This piece closes the output end of a small stepper motor, carries its front bearing and bolts it to a machine. Distances run inward from the mounting face, on the shaft axis.

- Machine: 42 mm square face, four M3 screws on a 31 mm square, entering 4 mm; pilot 22 mm h8, 2 mm high.
- Shaft: 5 mm, passing through.
- Bearing: 16 × 5 mm, from 0 to 5 mm; its outer ring must slide. Load 40 N across, 29 N outward.
- Stator: starts at 8.5 mm, corners on a 50 mm circle, bore 26 H6. Centre the bearing on that bore within 0.02 mm. The rotor starts at 11.2 mm.
- Winding: its insulator is an octagonal ring 38.1 mm across flats, with a 27.8 mm bore, reaching 5.5 mm out of the stator. A lug 1.8 mm wide and 3 mm high sits 4.5 mm beside one corner's diagonal, anticlockwise of it seen from the machine, out to 20.4 mm.
- Four M3 screws from behind, on the same square, 1,000 N each, tips at 4.5 mm.
- 30,000 a year.

The cap needs a deep pocket and a few accurate diameters, so it is die-cast in A380 and turned where it fits something.

- A spigot of 26.015 mm presses into the stator bore over 1.5 mm, behind a 15° lead. It ends at 10.5 mm, 0.7 mm short of the rotor.
- The bearing seat, 16.006 mm, is turned in the same clamping as the spigot, which holds the 0.02 mm. Its floor lies in the pilot, so the bearing can start level with the face. A 12 mm relief keeps the inner ring free.
- The octagonal pocket is 39.2 mm across flats and 6.7 mm deep, with 3° draft. It leaves a 1.4 mm wall at the mouth and a 1.8 mm floor, or 1.4 mm behind the sunken ring round the pilot. A side pocket takes the lug.
- The M3 threads run right through, so each hole serves both screws.
- Four corner ears reach 2 mm over the stator, on a 50.3 mm bore. They guard its corners without fighting the spigot.

The model, in FreeCAD:

```python
"""Front cap."""

import math
import FreeCAD as App
import Part
from FreeCAD import Vector

FRAME = 42
BODY_L = 60
HOLE_SQUARE = 31
THREAD_D = 3
THREAD_MOUTH_D = 3.8
PILOT_D = 22
PILOT_UNDER = 0.02  # h8
PILOT_H = 2
PILOT_FOOT_D, PILOT_FOOT_H = 23.4, 0.2
LEAD_IN = 0.3
SHEET = 0.5
STATOR_SHEETS = 86
STACK_L = STATOR_SHEETS * SHEET
STACK_CORNER_D = 50
CORNER_BLEND = 1.5
BORE_D = 26  # H6, honed in the finished stack
POLES = 8
POLE_PITCH = 360 / POLES
BEARING_D = 16
SEAT_PLAY = 0.006  # the outer rings slide under the preload
SEAT_D = BEARING_D + SEAT_PLAY
CAP_L = (BODY_L - STACK_L) / 2
CAP_CORNER_D = 54
CAP_DRAFT, CORE_DRAFT = 1, 3
CAP_EDGE_R = 0.5
EAR_H = 2
EAR_ROOT, EAR_TOP = 14, 15.5  # where an ear starts, from the middle of a flat
EAR_BORE = STACK_CORNER_D + 0.3  # clear of the painted stack: the spigot centres
POCKET_R, POCKET_DEPTH, POCKET_CORNER, POCKET_FILLET = 19.6, 6.7, 1.5, 0.8  # room for the coil ends
FLOOR_T = CAP_L - POCKET_DEPTH
HUB_D, HUB_FILLET = 27.4, 0.5  # at its root
SPIGOT_D = BORE_D + 0.015  # light press in the honed bore
SPIGOT_LAND, SPIGOT_LEAD, SPIGOT_LEAD_ANGLE = 3 * SHEET, 0.5, 15  # the shallow cone spreads the poles without shaving
SPIGOT_H = SPIGOT_LAND + SPIGOT_LEAD
SPIGOT_RELIEF = 0.3
OPENING_D, OPENING_EDGE_R = 8, 0.4
RING_D, RING_DEPTH = 33, 0.4
RELIEF_D, RELIEF_DEPTH = 12, 0.4  # clears the inner ring
THREAD_ENTRY_D = 3.5  # countersunk where the tie screws enter the front cap
LINER_PLAY = 0.02
RIM_R = 19.05
RIM_T = 0.8
LUG_W, LUG_R, LUG_H, LUG_ASIDE, LUG_PLAY, LUG_ROOM = 1.8, 20.4, 3, 4.5, 0.1, 0.4
FRONT_BEARING_X = 0
X, Y, Z = Vector(1, 0, 0), Vector(0, 1, 0), Vector(0, 0, 1)


def slope(degrees):
    return math.tan(math.radians(degrees))


def polar(r, degrees):
    return Vector(r * math.cos(math.radians(degrees)), r * math.sin(math.radians(degrees)), 0)


HOLE_CENTRES = [(sx * HOLE_SQUARE / 2, sy * HOLE_SQUARE / 2) for sx, sy in ((1, 1), (-1, 1), (-1, -1), (1, -1))]


def rounded_wire(arcs, z):
    """A closed wire of arcs (centre, radius, start, end), with lines across the gaps."""
    runs = [[centre + polar(r, a) + Z * z for a in (start, (start + end) / 2, end)] for centre, r, start, end in arcs]
    edges = []
    for run, following in zip(runs, runs[1:] + runs[:1]):
        edges.append(Part.Arc(*run).toShape())
        if run[2].distanceToPoint(following[0]) > 1e-6:
            edges.append(Part.LineSegment(run[2], following[0]).toShape())
    return Part.Wire(edges)


def frame_outline(corner_d, z, inset=0):
    """The square frame, its corners taken off by a circle."""
    corner_r, blend = corner_d / 2 - inset, CORNER_BLEND - inset
    reach = corner_r - blend  # to the centres of the blends
    angle = math.degrees(math.acos((FRAME / 2 - CORNER_BLEND) / reach))
    arcs = []
    for turn in (0, 90, 180, 270):
        arcs += [
            (polar(reach, turn + angle), blend, turn, turn + angle),
            (Vector(), corner_r, turn + angle, turn + 90 - angle),
            (polar(reach, turn + 90 - angle), blend, turn + 90 - angle, turn + 90),
        ]
    return rounded_wire(arcs, z)


def octagon(flat_r, corner_r, z):
    half = POLE_PITCH / 2
    reach = (flat_r - corner_r) / math.cos(math.radians(half))
    return rounded_wire([(polar(reach, i * POLE_PITCH + half), corner_r, i * POLE_PITCH, (i + 1) * POLE_PITCH)
                         for i in range(POLES)], z)


def cap_ears(bore_d):
    """Four ears on the corners of a cap, which lap the corners of the stack."""
    top = CAP_L + EAR_H
    ears = Part.makeLoft([frame_outline(CAP_CORNER_D, CAP_L),
                          frame_outline(CAP_CORNER_D, top, EAR_H * slope(CAP_DRAFT))], True, True)
    ears = ears.makeFillet(CAP_EDGE_R, [e for e in ears.Edges if e.CenterOfMass.z > top - 0.01])
    ears = ears.cut(Part.makeCylinder(bore_d / 2, 2 * CAP_L))
    ears = ears.cut(Part.makeCone(bore_d / 2, bore_d / 2 + LEAD_IN, LEAD_IN, Vector(0, 0, top - LEAD_IN)))
    gap = Part.Face(Part.makePolygon([Vector(x, -FRAME, z) for x, z in (
        (-EAR_ROOT, CAP_L), (EAR_ROOT, CAP_L), (EAR_TOP, top), (-EAR_TOP, top), (-EAR_ROOT, CAP_L))]))
    gap = gap.extrude(Y * (2 * FRAME))
    return ears.cut(gap).cut(gap.rotated(Vector(), Z, 90))


def cap_pocket():
    """The room for the coil ends, between a cap's wall and its hub."""
    inset = POCKET_DEPTH * slope(CORE_DRAFT)
    pocket = Part.makeLoft([octagon(POCKET_R - inset, POCKET_CORNER - inset, FLOOR_T),
                            octagon(POCKET_R, POCKET_CORNER, CAP_L)], True, True)
    pocket = pocket.makeFillet(POCKET_FILLET, [e for e in pocket.Edges if e.CenterOfMass.z < FLOOR_T + 0.01])
    pocket = pocket.cut(Part.makeCone(HUB_D / 2, HUB_D / 2 - inset, POCKET_DEPTH, Vector(0, 0, FLOOR_T)))
    hub_root = [e for e in pocket.Edges if e.CenterOfMass.z < FLOOR_T + 0.01
                and isinstance(e.Curve, Part.Circle) and abs(e.Curve.Radius - HUB_D / 2) < 0.01]
    return pocket.makeFillet(HUB_FILLET, hub_root)


def lug_block(width, reach, height):
    """A drafted block on the x axis, from the inside of the insulator's rim outward."""
    root = RIM_R - RIM_T + LINER_PLAY
    inset = height * slope(CORE_DRAFT)
    block = Part.makeWedge(root, 0, -width / 2, -width / 2 + inset, root + inset,
                           reach, height, width / 2, width / 2 - inset, reach - inset)
    block = block.rotated(Vector(), X, 90)  # the wedge tapers along y
    return block.makeFillet(CAP_EDGE_R, [e for e in block.Edges if e.BoundBox.ZLength > height / 2])


def lug_place(side):
    """Beside a lower screw hole. Cap and insulator face each other, so each has it on its own side."""
    return App.Placement(Vector(), App.Rotation(Z, side * POLE_PITCH - 90)) * App.Placement(Vector(0, side * LUG_ASIDE, 0), App.Rotation())


def lug_pocket():
    """The pocket for the insulator's lug, in a cap's wall."""
    place = lug_place(-1) * App.Placement(Vector(0, 0, CAP_L), App.Rotation(X, 180))
    block = lug_block(LUG_W + 2 * LUG_PLAY, LUG_R + LUG_ROOM, LUG_H + LUG_ROOM)
    return block.transformed(place.toMatrix())


def cap_shell(seat_floor):
    """Wall, ears, pockets, spigot and bearing seat. The outer face lies on z = 0."""
    top, root = CAP_L + SPIGOT_H, CAP_L - SPIGOT_RELIEF
    shell = Part.makeLoft([frame_outline(CAP_CORNER_D, 0, CAP_L * slope(CAP_DRAFT)),
                           frame_outline(CAP_CORNER_D, CAP_L)], True, True)
    shell = shell.cut(cap_pocket()).cut(lug_pocket())
    shell = shell.fuse(cap_ears(EAR_BORE)).removeSplitter()
    shell = shell.cut(Part.makeCylinder(HUB_D / 2, SPIGOT_RELIEF, Vector(0, 0, root)))
    spigot = Part.makeCylinder(SPIGOT_D / 2, SPIGOT_RELIEF + SPIGOT_LAND, Vector(0, 0, root))
    lead = Part.makeCone(SPIGOT_D / 2, SPIGOT_D / 2 - SPIGOT_LEAD * slope(SPIGOT_LEAD_ANGLE), SPIGOT_LEAD,
                         Vector(0, 0, top - SPIGOT_LEAD))
    shell = shell.fuse(spigot).fuse(lead).removeSplitter()
    shell = shell.cut(Part.makeCylinder(SEAT_D / 2, top - seat_floor, Vector(0, 0, seat_floor)))
    return shell.cut(Part.makeCone(SEAT_D / 2, SEAT_D / 2 + LEAD_IN, LEAD_IN, Vector(0, 0, top - LEAD_IN)))


def front_cap_body():
    cap = cap_shell(FRONT_BEARING_X)
    # Sunken ring, and the NEMA 17 pilot that rises from it on a low foot
    cap = cap.cut(Part.makeCone(RING_D / 2, RING_D / 2 - RING_DEPTH * slope(CORE_DRAFT), RING_DEPTH))
    edge, foot = (PILOT_D - PILOT_UNDER) / 2, RING_DEPTH - PILOT_FOOT_H
    opening = OPENING_D / 2 + PILOT_H * slope(CORE_DRAFT)
    points = [(opening, -PILOT_H), (edge - LEAD_IN, -PILOT_H), (edge, -PILOT_H + LEAD_IN), (edge, foot),
              (PILOT_FOOT_D / 2 - PILOT_FOOT_H * slope(CORE_DRAFT), foot),
              (PILOT_FOOT_D / 2, RING_DEPTH), (SEAT_D / 2, RING_DEPTH), (SEAT_D / 2, FRONT_BEARING_X),
              (RELIEF_D / 2, FRONT_BEARING_X), (RELIEF_D / 2, FRONT_BEARING_X - RELIEF_DEPTH),
              (OPENING_D / 2, FRONT_BEARING_X - RELIEF_DEPTH)]
    profile = Part.makePolygon([Vector(x, 0, z) for x, z in points + points[:1]])
    pilot = Part.Face(profile).revolve(Vector(), Z, 360)
    opening_edge = [e for e in pilot.Edges if isinstance(e.Curve, Part.Circle)
                    and e.CenterOfMass.z < -PILOT_H + 0.01 and abs(e.Curve.Radius - opening) < 0.01]
    pilot = pilot.makeFillet(OPENING_EDGE_R, opening_edge)
    return cap.fuse(pilot).removeSplitter()


cap = front_cap_body()
# M3 right through: mounting screws from the front, tie screws from behind
mouth_h, entry_h = (THREAD_MOUTH_D - THREAD_D) / 2, (THREAD_ENTRY_D - THREAD_D) / 2
for x, y in HOLE_CENTRES:
    cap = cap.cut(Part.makeCylinder(THREAD_D / 2, CAP_L, Vector(x, y, 0)))
    cap = cap.cut(Part.makeCone(THREAD_MOUTH_D / 2, THREAD_D / 2, mouth_h, Vector(x, y, 0)))
    cap = cap.cut(Part.makeCone(THREAD_D / 2, THREAD_ENTRY_D / 2, entry_h, Vector(x, y, CAP_L - entry_h)))

result = cap
Part.show(result)
```
